On a standing wheelchair, the actuator that raises the user's legs pushes against a cross tube of the chassis, and we need the piece that carries its base pin. Two are used side by side, 21 mm apart inside, with the actuator's 20 mm wide eye between them. Take the centre of the 25 mm square steel tube as datum: the 10 mm pin lies 50 mm ahead and 98 mm above. The actuator points forwards and between 10° and 43° downwards, and the pair must take its full 3 kN. The tube can be reached from one end before its frame is closed. We need 800 a year.

The pin stands 110 mm from the tube's centre, so this is a lever, and the joint to the tube must carry its whole moment. A plate welded to one face would load a single short weld. I let the tube pass through a 25.2 mm square window, so that a weld can run round all four sides.

It is laser-cut from 5 mm S355, which needs no tooling and places window and pin hole in one cut. The outline is about 43 mm wide just above the tube and tapers to a 14 mm radius round the pin. Each plate takes 1.5 kN, and 93 mm from the pin that gives 140 N m on a section of 5 × 43 mm, about 91 MPa.

The hole is 10.2 mm, which lets the pin be pushed in by hand after painting.

The part in CadQuery (millimetres):

```python
"""Leg crank."""

from math import acos, atan2, cos, hypot, sin
import cadquery as cq

TUBE = 25
TUBE_CORNER = 3
PLATE = 5
HANGER = (246, 132)
PIN_D = 10
EYE_R = 14
LEG_BASE = (296, 230)


def rounded(*circles):
    """The closed outline that runs anticlockwise round the circles (x, y, radius)."""
    runs = []
    for (x0, y0, r0), (x1, y1, r1) in zip(circles, circles[1:] + circles[:1]):
        angle = atan2(y1 - y0, x1 - x0) - acos((r0 - r1) / hypot(x1 - x0, y1 - y0))
        ux, uy = cos(angle), sin(angle)
        runs.append(((x0 + ux * r0, y0 + uy * r0), (x1 + ux * r1, y1 + uy * r1)))
    outline = cq.Workplane("XY").moveTo(*runs[0][0])
    for (_, b), (c, _) in zip(runs, runs[1:] + runs[:1]):
        outline = outline.lineTo(*b).tangentArcPoint(c, relative=False)
    return outline.close()


def crank(*eye):
    window = (
        cq.Workplane("XY")
        .rect(TUBE + 0.2, TUBE + 0.2)
        .extrude(PLATE)
        .edges("|Z")
        .fillet(TUBE_CORNER)
    )
    return (
        rounded((-11, 11, 8), (-11, -11, 8), (11, -11, 8), (*eye, EYE_R))
        .extrude(PLATE)
        .cut(window)
        .faces(">Z")
        .workplane(origin=(*eye, PLATE))
        .hole(PIN_D + 0.2)
    )


result = crank(LEG_BASE[0] - HANGER[0], LEG_BASE[1] - HANGER[1])
```
